To balance a servo motor's rotor for 5,000 rpm, metal has to be drilled away close to each end of its core, and this piece provides that metal at the front, on 5,000 motors a year. It sits against the core's front face, the datum, on a shaft collar 33 mm in diameter that reaches 10 mm ahead, and is fitted from the front over a thinner shaft. The rotor is 62.4 mm across, its magnets end at that face between radii of 26.5 and 30.9 mm, a fixed bearing sleeve of 58 mm begins 5.5 mm ahead, and the rotor can reach 120 °C.

The ring lies right at the ends of the magnets, so steel would short part of their field. Brass does not, it is dense, and it drills cleanly. C360 hollow bar is turned to a plain ring.

It is 60 mm outside, which keeps it inside the rotor's own diameter, and 4 mm thick, which leaves 1.5 mm to the bearing sleeve. One hole of 5 mm, 3 deep, at a radius of 26 mm takes out 0.5 g, a correction of 13 g·mm. It is cut with a flat-ended drill or an end mill: the point of a common 118° drill reaches 1.5 mm deeper, through the ring and into the core.

The bore is 32.93 mm, a press fit of 0.07 on the collar. Brass grows more than steel: over 100 K the bore gains about 33 × 9e-6 × 100 = 0.03 mm, so some 0.04 mm of grip remains. Both ends have the same 0.5 mm chamfers, so the ring can go on either way round.

CAD program (OpenSCAD, mm):

```openscad
// Front balance ring. Goes onto the shaft's collar from the front, so that it never crosses the seat of the core.

$fn = 96;

LEAD_IN = 0.5;
BALANCE_D = 60;
BALANCE_T = 4;
BALANCE_GRIP = 0.07;  // some 0.04 of the grip is left at 120 C
COLLAR_D = 33;

// Half a section for revolving, with all four corners chamfered.
module ring_section(bore, outside, length, chamfer = LEAD_IN) {
    a = bore / 2;
    b = outside / 2;
    c = chamfer;
    polygon([
        [a + c, 0], [b - c, 0], [b, c], [b, length - c],
        [b - c, length], [a + c, length], [a, length - c], [a, c]
    ]);
}

rotate_extrude()
    ring_section(COLLAR_D - BALANCE_GRIP, BALANCE_D, BALANCE_T);
```
